A robot finger's middle link needs a gripping surface on its palm side. Datum: the middle joint's axis, z toward the tip, y toward the back of the finger.

The link is 16 mm wide, with its palm face at y = −6 and a channel 6.8 mm wide open in that face. The channel widens to 11 mm between z = 12.4 and 17, and to 10.2 mm from z = 19.7 up. Each flank has an M2 thread at y = 0, z = 14, for a pan-head screw, head 4 mm, over a steel bush 2.8 mm across and 0.8 mm long.

When the joints bend to 90 degrees, the next pads come close. The lower one's face then runs from (y −6.8, z 6.5) to (−12.8, 12), the upper one's from (−7.6, 21.4) to (−14, 18.4). Stay between them.

Objects press with about 10 N. Pads wear and get replaced in the lab. Sixty a year.

The pad lies over an open channel, so soft rubber would sag into it. I use NBR of 80 Shore A, 3.6 mm thick over the palm face, pressed in a simple two-part mould round a core shaped like the link.

Two ears, 1.5 mm thick, reach round the flanks to the screws, so the pad changes without glue. Round each screw the ear is sunk to 0.8 mm, the bush's length: the screw clamps the steel bush, and the rubber buttons round it without being crushed. The sunk seat is 4.2 mm wide for the 4 mm head. Over the ears the pad measures 19 mm.

Its ends follow the neighbours at full bend. The upper end slopes from z = 21.5 at the back to 19.8 at the face. The lower edge is hollowed to a shallow arch with its crown at z = 10.2. The face's side edges are bevelled.

The model, in build123d:

```python
"""Middle pad."""

import math
from collections import namedtuple
from build123d import *

X, Y, Z = Vector(1, 0, 0), Vector(0, 1, 0), Vector(0, 0, 1)
SIDES = (-1, 1)
PITCH = {2: 0.4, 2.5: 0.45, 3: 0.5, 4: 0.7}
Digit = namedtuple("Digit", "proximal middle half hub end_half end_hub cheek palm ear middle_ear core core_end tip_screw board slit middle_slit")
FINGER = Digit(proximal=35, middle=27, half=9, hub=8.5, end_half=8, end_hub=6.5, cheek=2.4, palm=-6, ear=21.5, middle_ear=14, core=5, core_end=26, tip_screw=15, board=17, slit=18.2, middle_slit=16.3)
THUMB = Digit(proximal=37, middle=30, half=12.5, hub=11, end_half=10.5, end_hub=7.5, cheek=2.5, palm=-7.5, ear=18, middle_ear=16, core=7.5, core_end=23, tip_screw=18, board=14.5, slit=15, middle_slit=18)
EAR_SEAT = 0.8
BUSH_D = 2.8
THUMB_SCOOP = 7.5
MOULD_SEAM = (0.5, 0.15)
MIDDLE_ARCH = (10.2, 45)
Pad = namedtuple("Pad", "side rows tongue seam", defaults=[None, False])
MIDDLE_PAD = Pad([(-6.6, 7.4), (-10, 9.6), (-10, 19.6), (-6, 21.5), (2.8, 16.3, 2.6), (2.8, 11.5, 2.6)],
                 [(6, 9.5, 8.6, -9.6, -8), (22, 9.5, 8.6, -9.6, -8)])


def outline(plane, corners):
    """A sketch through corners (u, v) or (u, v, radius)."""
    points, runs = [Vector(*c[:2]) for c in corners], []
    for k, corner in enumerate(corners):
        here, radius = points[k], corner[2] if len(corner) > 2 else 0
        back, on = (points[k - 1] - here).normalized(), (points[(k + 1) % len(points)] - here).normalized()
        half = math.radians(back.get_angle(on)) / 2
        reach = radius / math.tan(half)
        runs.append([here + back * reach, here + (back + on).normalized() * (radius / math.sin(half) - radius), here + on * reach] if radius else [here])
    with BuildSketch(plane) as sketch:
        with BuildLine():
            for k, run in enumerate(runs):
                if (run[0] - runs[k - 1][-1]).length > 1e-6:
                    Line(runs[k - 1][-1], run[0])
                if len(run) == 3:
                    ThreePointArc(*run)
        make_face()
    return sketch.sketch


def across(axis, at):
    """The plane square to an axis: it is drawn on in (y, z), (x, z) or (x, y)."""
    return {"x": Plane.YZ.offset(at), "y": Plane.XZ.offset(-at), "z": Plane.XY.offset(at)}[axis]


def prism(axis, start, end, corners, mode=Mode.ADD):
    extrude(outline(across(axis, start), corners), amount=end - start, dir={"x": X, "y": Y, "z": Z}[axis], mode=mode)


def block(xs, ys, zs, mode=Mode.ADD):
    with Locations([(sum(xs) / 2, sum(ys) / 2, sum(zs) / 2)]):
        Box(*(abs(b - a) for a, b in (xs, ys, zs)), mode=mode)


def both(half):
    """A symmetric outline from its right half."""
    return half + [(-c[0], *c[1:]) for c in reversed(half) if c[0]]


Bore = namedtuple("Bore", "kind d at along depth blind mouth", defaults=(False, 0))


def bore_section(b):
    """Corners (radius, depth) of a hole. Below a blind thread the tap drill goes on for three pitches."""
    r, lead = b.d / 2, (b.mouth - b.d) / 2
    wall = ([(r + lead, 0), (r, lead)] if b.mouth else [(r, 0)]) + [(r, b.depth)]
    if b.blind and b.kind == "tap":
        wall += [(r - PITCH[b.d] / 2, b.depth), (r - PITCH[b.d] / 2, b.depth + 3 * PITCH[b.d])]
    return [(0, 0), *wall, (0, wall[-1][1] + wall[-1][0] * math.tan(math.radians(20)) * b.blind)]


def bores(holes):
    for b in holes:
        mouth = Plane(b.at, z_dir=b.along)
        revolve(outline(Plane(b.at, x_dir=mouth.x_dir, z_dir=-mouth.y_dir), bore_section(b)), Axis(b.at, b.along), mode=Mode.SUBTRACT)


def pad_blank(shape):
    with BuildPart() as blank:
        loft([outline(across("z", z), both([(face, front, 2 if half - face > 1 else 1), (half, shoulder, 2 if half - face > 1 else 1), (half, 6)]))
              for z, half, face, front, shoulder in shape.rows], ruled=True)
        if shape.seam:
            wide, high = MOULD_SEAM
            prism("x", -wide / 2, wide / 2, [(0, shape.rows[0][0]), *((front - high, z) for z, _, _, front, _ in shape.rows), (0, shape.rows[-1][0])])
        prism("x", -20, 20, shape.side, Mode.INTERSECT)
        if shape.tongue:
            prism("y", -20, 20, both(shape.tongue), Mode.INTERSECT)
    return blank.part


def ear_holes(half, z):
    return [b for s in SIDES for b in (Bore("drill", BUSH_D, (0, 0, z), X * s, 20), Bore("seat", 4.2, (s * (half + EAR_SEAT), 0, z), X * s, 5))]


def arch(shape, half, back):
    """Hollows a pad's lower edge on the palm side."""
    crown, radius = shape
    with BuildSketch(across("y", back)) as sketch:
        with Locations((0, crown - radius)):
            Circle(radius)
        Rectangle(2 * half, 4 * crown, mode=Mode.INTERSECT)
    extrude(sketch.sketch, amount=8)


def middle_room(d):
    with BuildPart() as room:
        block((-d.end_half, d.end_half), (d.palm, 30), (-20, 50))
        if d is THUMB:
            prism("x", -THUMB_SCOOP, THUMB_SCOOP, [(d.palm, 17), (-10, 19), (-10, 50), (d.palm, 50)])
        else:
            arch(MIDDLE_ARCH, d.end_half, d.palm)
    return room.part


shape = MIDDLE_PAD
room = middle_room(FINGER)
half = FINGER.end_half
ear = FINGER.middle_ear

with BuildPart() as pad:
    add(pad_blank(shape))
    add(room, mode=Mode.SUBTRACT)
    bores(ear_holes(half, ear))

result = pad.part
```
